- Job: hold two microplates on an orbital mixer, each loaded from above by itself.
- Datum: centre of the mixer's flat, 120 mm (x) by 66 mm (y), z = 0.
- Posts: at x = ±12, y = 0; 5.9 mm across, 3 mm high, tapped M3, 6 mm deep. Two M3 x 8 pan-head screws, heads 5.6 mm across and 2.4 mm high, must end below the plates.
- Plates: 127.76 x 85.48 mm, ±0.25 mm; flanges 2.41, 6.10 or 7.62 mm high; placed symmetrically about x = 0.
- Room: 200 x 150 mm in plan; nothing around the flat stands above z = 0.
- Loads: each 225 g plate throws 5.55 N in every direction in turn; the whole load throws 12.3 N; a hand presses 20 N down at a plate's end.
- No play allowed in any plate.
- Mass: 70 g at most.
- 5 to 40 °C; wiped with 70% ethanol.
- 3,000 a year, at low unit cost.

Plates vary by 0.5 mm yet may not rattle, so each nest needs springs. At 3,000 a year I mould them into the tray, in PC-ABS, which is stiff enough to grip and shrinks little.

Two pockets share a 2 mm divider with rigid stops. Opposite, side-wall arms, 0.9 mm thick below a band at the rim, press the smallest plate with about 5.6 N, barely above the 5.55 N it throws; friction at its clamped ends adds the only real margin. A 76 mm leaf in each front wall pushes the plate under two back lips. Hooks 0.25 mm deep hold low flanges down. Each overhang has a floor window below it, so the mould needs no slides.

The floor is 1.3 mm thick to save mass. Ribs stiffen it and bear on the flat out to y = ±33 mm, so a 20 N push at the front wall loads the screws with only about 20 N in all. Sockets 6 mm across take the side load on the posts. The screw seats lie 4.7 mm below the floor, which sinks the heads by 2.3 mm.

The model, in build123d:

```python
"""Tray."""

from math import radians, tan
from build123d import *

NEST_L, NEST_W = 128.4, 86.1
LIP_REACH, STOP_REACH, STOP_Y = 0.9, 1.4, 38.5
BUFFER_REACH, BUFFER_SPAN = 1.1, 81  # the ends of a lining on each front wall; they end the pad's travel
POST_W = 3.4  # stops and jaws
LEAD_ANGLE = 30  # ramps that bend a spring, from the upright
POCKET_L, POCKET_W, POCKET_R, DEPTH = LIP_REACH + NEST_L + BUFFER_REACH, NEST_W + STOP_REACH, 2.5, 6.3
WALL, DIVIDER, HEIGHT, DRAFT = 1.6, 2, 10.5, 1
RIM_R, NOTCH_R, FLOOR_R = 0.7, 0.5, 0.3
FLOOR = 1.3
SKIRT_Z = 7  # the hub stands this far below the skirt
TOP_Z = SKIRT_Z + HEIGHT
FLOOR_Z = TOP_Z - DEPTH
UNDER_Z = FLOOR_Z - FLOOR
POCKET_X = (DIVIDER + POCKET_W) / 2
SIDE_X, END_Y = POCKET_X + POCKET_W / 2, POCKET_L / 2
FLARE = DEPTH * tan(radians(DRAFT))
WINDOW_W, WINDOW_R, RELIEF, BAND = 3.4, 0.8, 0.3, 1.1
SPRING_R = 2.2  # eases the roots of arms and front leaves
ARM_WINDOW_Y, ARM_ROOT_Y = 29.4, 43.5
ARM_ROOT_T, ARM_TIP_T = 2.8, 0.9  # below its band
ARM_FLARE_Y, ARM_FLARE_R = 40, 8  # here the arm flares into wall and floor, so that its root is no notch
SLIT_Y, SLIT_W = 30.5, 1.4  # the slit runs on through the skirt
JAW_REACH = 1.4
JAW_RAKE, JAW_R, JAW_LEAN, JAW_FOOT = 8, 1.2, 2, 0.5  # the face bears on a round at the arm's tip, and leans onto the flange
JAW_END_Y = SLIT_Y + SLIT_W / 2 + POST_W
JAW_NOSE_Z = TOP_Z - (JAW_REACH + FLARE) / tan(radians(LEAD_ANGLE))
HOOK, HOOK_ANGLE = 0.25, 25
FLANGE_Z, HEEL_Z = FLOOR_Z + 2.4, FLOOR_Z + 1.5  # a land between these bears on the low flange
NOSE_Z = FLANGE_Z + HOOK / tan(radians(HOOK_ANGLE))
LEAF_PITCH, LEAF_L, LIP_L = 45.5, 31.5, 16
PAD_L, LEDGE_W, PAD_TOP_W = 18, 1.6, 1
PAD_REACH, FINGER_PITCH = 3.7, 10  # two fingers carry the pad's ramp on, and reach down to the flange
FRONT_LEAF_L, FRONT_WINDOW_W = 76, 4.2
FRONT_ROOT_T, WAIST_T, WAIST_L = 3.4, 1.3, 44  # the leaf tapers from its roots to a waist
SHOULDER_T, SHOULDER_L = 1.5, 66  # from here it flares into buffers and floor, so that its roots are no notches
KNEE = 2.8  # the pad is chamfered this far from the wall, and ramped from there to its nose
PAD_RAMP = [(PAD_REACH, NOSE_Z), (KNEE, TOP_Z - KNEE + PAD_TOP_W), (PAD_TOP_W, TOP_Z)]
HOLE_PITCH = 24
MOUTH_D, MOUTH_DEPTH = 7, 0.4
HEAD_D, HEAD_DEPTH = 6.2, 4.7
SEAT_Z = FLOOR_Z - HEAD_DEPTH
SCREW_D, BOSS_D = 3.2, 8.6
SOCKET_D, SOCKET_DEPTH = 6, 3  # sockets sit on the platform's two tapped posts, which take the side load
RIB, RIB_DRAFT, ROOT_R = 1.1, 0.5, 0.3  # ribs under the floor
RIB_X, RIB_Y, BRACE_ANGLE = 55, 28, 40  # four ribs frame the hub, and four braces run from the bosses to the corners
HUB_L, HUB_W = 120, 66  # the ribs bear on the mixer's platform within this, and rise from there to the skirt's edge
POCKETS = [(side * POCKET_X, 0) for side in (-1, 1)]
HOLES = [(side * HOLE_PITCH / 2, 0) for side in (-1, 1)]
LEAVES = [x + side * LEAF_PITCH / 2 for x, _ in POCKETS for side in (-1, 1)]
ON_FLOOR = Plane.XY.offset(FLOOR_Z)
UPRIGHT = (Align.CENTER, Align.CENTER, Align.MIN)


def lean(height, angle):
    """The width of a slope that stands at angle to the upright."""
    return height * tan(radians(angle))


def blade(corners, top):
    """A drafted slot from the underside up to top; its corners (x, y, radius) hold at the floor."""
    with BuildPart() as slot:
        with BuildSketch() as outline:
            Polygon(*[(x, y) for x, y, _ in corners], align=None)
            for x, y, radius in corners:
                fillet(outline.vertices().sort_by_distance((x, y, 0))[0], radius)
        extrude(amount=top, dir=(0, 0, 1))
        draft(slot.faces().filter_by(Axis.Z, reverse=True), ON_FLOOR, DRAFT)
    return slot.part


def both_sides(half):
    """An outline from its right half."""
    return half + [(-x, *rest) for x, *rest in reversed(half)]


def at_arms(shape):
    """A shape of the right back arm, at all four arms."""
    return [Rot(Z=turn) * copy for turn in (0, 180) for copy in (shape, mirror(shape, Plane.XZ))]


def windows():
    """The rooms that free the arms and leaves; each ends under the jaw, lip or pad that stands over it."""
    inside, side, end = SIDE_X - WINDOW_W, SIDE_X + WALL, -END_Y - WALL
    arm = blade([(inside, ARM_WINDOW_Y, WINDOW_R), (side - ARM_TIP_T, ARM_WINDOW_Y, WINDOW_R), (side - ARM_TIP_T, ARM_FLARE_Y, ARM_FLARE_R),
                 (side - ARM_ROOT_T, ARM_ROOT_Y, SPRING_R), (inside, ARM_ROOT_Y, WINDOW_R)], JAW_NOSE_Z)
    back = blade(both_sides([(LEAF_L / 2, END_Y - WINDOW_W, WINDOW_R), (LEAF_L / 2, END_Y + RELIEF, WINDOW_R)]), TOP_Z - BAND)
    front = blade(both_sides([(WAIST_L / 2, end + WAIST_T, SPRING_R), (SHOULDER_L / 2, end + SHOULDER_T, SPRING_R),
                              (FRONT_LEAF_L / 2, end + FRONT_ROOT_T, SPRING_R), (FRONT_LEAF_L / 2, FRONT_WINDOW_W - END_Y, WINDOW_R)]),
                  TOP_Z - BAND)
    return at_arms(arm) + [Pos(X=x) * back for x in LEAVES] + [Pos(X=x) * front for x, _ in POCKETS]


def slits():
    """The cuts through the side walls at the arms' tips."""
    corners = [(SIDE_X + i * 1.5 * WALL, SLIT_Y + j * SLIT_W / 2, RELIEF) for i, j in ((-1, -1), (1, -1), (1, 1), (-1, 1))]
    return at_arms(blade(corners, TOP_Z))


def underside():
    """The room inside the skirt, below each pocket's floor."""
    grow = 2 * lean(FLOOR_Z - SKIRT_Z, DRAFT)
    with BuildPart() as room:
        with BuildSketch(Plane.XY.offset(SKIRT_Z)):
            with Locations(*POCKETS):
                RectangleRounded(POCKET_W + grow, POCKET_L + grow, POCKET_R)
        extrude(amount=UNDER_Z - SKIRT_Z, taper=DRAFT)
    return room.part


def post(reach, width, height, lead):
    """A drafted upright on a wall at x = 0, standing out toward +x, with a chamfer at its top."""
    with BuildPart() as upright:
        with BuildSketch(ON_FLOOR):
            with Locations((-WALL / 2, 0)):
                Rectangle(reach + WALL / 2, width, align=(Align.MIN, Align.CENTER))
        extrude(amount=height)
        draft(upright.faces().filter_by(Axis.Z, reverse=True), ON_FLOOR, DRAFT)
        chamfer(upright.faces().sort_by(Axis.Z)[-1].edges().sort_by(Axis.X)[-1], lead)
    return upright.part


def jaw():
    """The jaw of the right back arm: a lead-in above its nose, and below it a face that leans onto the flange."""
    nose = Plane.XY.offset(JAW_NOSE_Z)
    tip, back = SIDE_X - JAW_REACH - lean(JAW_R, JAW_RAKE), SIDE_X + WALL / 2
    with BuildPart() as head:
        with BuildSketch(nose) as outline:
            Polygon((tip, SLIT_Y), (back, SLIT_Y), (back, JAW_END_Y), (tip + lean(JAW_END_Y - SLIT_Y, JAW_RAKE), JAW_END_Y), align=None)
            fillet(outline.vertices().sort_by(Axis.X)[0], JAW_R)
        extrude(amount=JAW_NOSE_Z - FLOOR_Z - JAW_FOOT, dir=(0, 0, -1))
        draft(head.faces().filter_by(Axis.Z, reverse=True), nose, -JAW_LEAN)
        extrude(outline.sketch, amount=TOP_Z - JAW_NOSE_Z)
        split(bisect_by=Plane((SIDE_X + FLARE, 0, TOP_Z), z_dir=(1, 0, -lean(1, LEAD_ANGLE))))
    return head.part


def catch(reach, lead_in, length):
    """A hook on a wall at y = 0, standing out toward +y: a land for a low flange, a ramp over it, and the lead-in above."""
    root, land = -WALL / 2, reach - HOOK
    with BuildPart() as hook:
        with BuildSketch(Plane.YZ):
            Polygon((root, HEEL_Z), (land - lean(FLANGE_Z - HEEL_Z, DRAFT), HEEL_Z), (land, FLANGE_Z), *lead_in, (root, TOP_Z), align=None)
        extrude(amount=length / 2, both=True)
    return hook.part


def lip():
    """The catch on a back leaf, chamfered from the rim so that a flange passes straight down."""
    top = TOP_Z - BAND
    reach = LIP_REACH - lean(top - NOSE_Z, RIB_DRAFT)
    return catch(reach, [(reach, NOSE_Z), (LIP_REACH, top), (-FLARE, TOP_Z)], LIP_L)


def taper_section(width, top, bottom, angle):
    """Sketches a section that is width across at top and narrows toward bottom."""
    half, foot = width / 2, width / 2 - lean(top - bottom, angle)
    Polygon((-foot, bottom), (foot, bottom), (half, top), (-half, top), align=None)


def pad():
    """The catch on a front leaf, cut back to a ledge at the rim on two fingers."""
    with BuildPart() as pusher:
        with BuildSketch(Plane.XZ):
            with GridLocations(FINGER_PITCH, 0, 2, 1):
                taper_section(WALL, TOP_Z, HEEL_Z, DRAFT)
        extrude(amount=PAD_L, both=True)
        with Locations((0, 0, TOP_Z - BAND)):
            Box(PAD_L, 2 * LEDGE_W, BAND, align=UPRIGHT)
        add(catch(PAD_REACH, PAD_RAMP, 2 * PAD_L), mode=Mode.INTERSECT)
    return pusher.part


def ribs():
    """The hub's frame, its braces and the tie between the bosses; all rise from the hub to the skirt's edge."""
    runs = [((-SIDE_X - WALL, side * RIB_Y), 0, 3 * SIDE_X) for side in (-1, 1)]
    runs += [((side * RIB_X, -END_Y - WALL), 90, 3 * END_Y) for side in (-1, 1)]
    runs += [(hole, heading + side * BRACE_ANGLE, POCKET_L) for hole, heading in zip(HOLES, (180, 0)) for side in (-1, 1)]
    runs += [(HOLES[0], 0, HOLE_PITCH)]
    with BuildPart() as grid:
        for start, angle, length in runs:
            with BuildSketch(Plane.YZ.rotated((0, 0, angle))) as section:
                taper_section(RIB, UNDER_Z, 0, RIB_DRAFT)
            extrude(Pos(start) * section.sketch, amount=length)
        for plane, hub, edge in ((Plane.XZ, HUB_L / 2, SIDE_X - WINDOW_W), (Plane.YZ, HUB_W / 2, END_Y)):
            with BuildSketch(plane):
                Polygon(*both_sides([(hub, 0), (edge, SKIRT_Z), (POCKET_L, SKIRT_Z), (POCKET_L, TOP_Z)]), align=None)
            extrude(amount=POCKET_L, both=True, mode=Mode.INTERSECT)
        with BuildSketch():
            RectangleRounded(2 * SIDE_X + WALL, POCKET_L + WALL, POCKET_R + WALL / 2)
        extrude(amount=TOP_Z, mode=Mode.INTERSECT)
    return grid.part


rooms, jaws, cuts = windows(), at_arms(jaw()), slits()
with BuildPart() as tray:
    # Two rounded boxes that share the divider
    with BuildSketch(Plane.XY.offset(SKIRT_Z)) as outline:
        with Locations(*POCKETS):
            RectangleRounded(POCKET_W + 2 * WALL, POCKET_L + 2 * WALL, POCKET_R + WALL)
        fillet(outline.vertices().filter_by_position(Axis.X, -DIVIDER, DIVIDER), NOTCH_R)
    extrude(amount=HEIGHT)
    draft(tray.faces().filter_by_position(Axis.Z, SKIRT_Z + 1, TOP_Z - 1), ON_FLOOR, DRAFT)
    fillet(tray.edges().group_by(Axis.Z)[-1], RIM_R)

    # Pockets above the floor, with linings on the front wall, and the room below it
    with BuildSketch(ON_FLOOR):
        with Locations(*POCKETS):
            RectangleRounded(POCKET_W, POCKET_L, POCKET_R)
    extrude(amount=DEPTH, mode=Mode.SUBTRACT)
    draft(tray.faces(Select.LAST).filter_by_position(Axis.Z, FLOOR_Z + 1, TOP_Z - 1), ON_FLOOR, DRAFT)
    with Locations(*[Pos(x, -END_Y) * Rot(Z=90) for x, _ in POCKETS]):
        add(post(BUFFER_REACH, BUFFER_SPAN, DEPTH - BAND, BUFFER_REACH / 2))
    fillet(tray.edges().filter_by_position(Axis.Z, FLOOR_Z - 0.05, FLOOR_Z + 0.05), FLOOR_R)
    add(underside(), mode=Mode.SUBTRACT)

    # Ribs and bosses, with rounded roots
    add(ribs())
    with Locations(*HOLES):
        Cone(BOSS_D / 2 - lean(UNDER_Z, RIB_DRAFT), BOSS_D / 2, UNDER_Z, align=UPRIGHT)
    fillet(tray.edges().filter_by_position(Axis.Z, UNDER_Z - 0.05, UNDER_Z + 0.05), ROOT_R)

    # Screw seats from above, sockets from below
    with Locations(*HOLES):
        Cone(SOCKET_D / 2 + lean(SOCKET_DEPTH, RIB_DRAFT), SOCKET_D / 2, SOCKET_DEPTH, align=UPRIGHT, mode=Mode.SUBTRACT)
        with Locations((0, 0, SEAT_Z)):
            Cone(HEAD_D / 2 - lean(HEAD_DEPTH, DRAFT), HEAD_D / 2, HEAD_DEPTH, align=UPRIGHT, mode=Mode.SUBTRACT)
        with Locations(ON_FLOOR):
            CounterBoreHole(SCREW_D / 2, MOUTH_D / 2, MOUTH_DEPTH)

    # Stops on the divider
    with PolarLocations(0, 2):
        with Locations((DIVIDER / 2, -STOP_Y), (DIVIDER / 2, STOP_Y)):
            add(post(STOP_REACH, POST_W, DEPTH, STOP_REACH))

    # Windows and slits free the springs; jaws, lips and pads stand over the windows
    add(rooms, mode=Mode.SUBTRACT)
    add(jaws)
    add(cuts, mode=Mode.SUBTRACT)
    with Locations(*[Pos(x, END_Y) * Rot(Z=180) for x in LEAVES]):
        add(lip())
    with Locations(*[(x, -END_Y) for x, _ in POCKETS]):
        add(pad())

result = tray.part
```
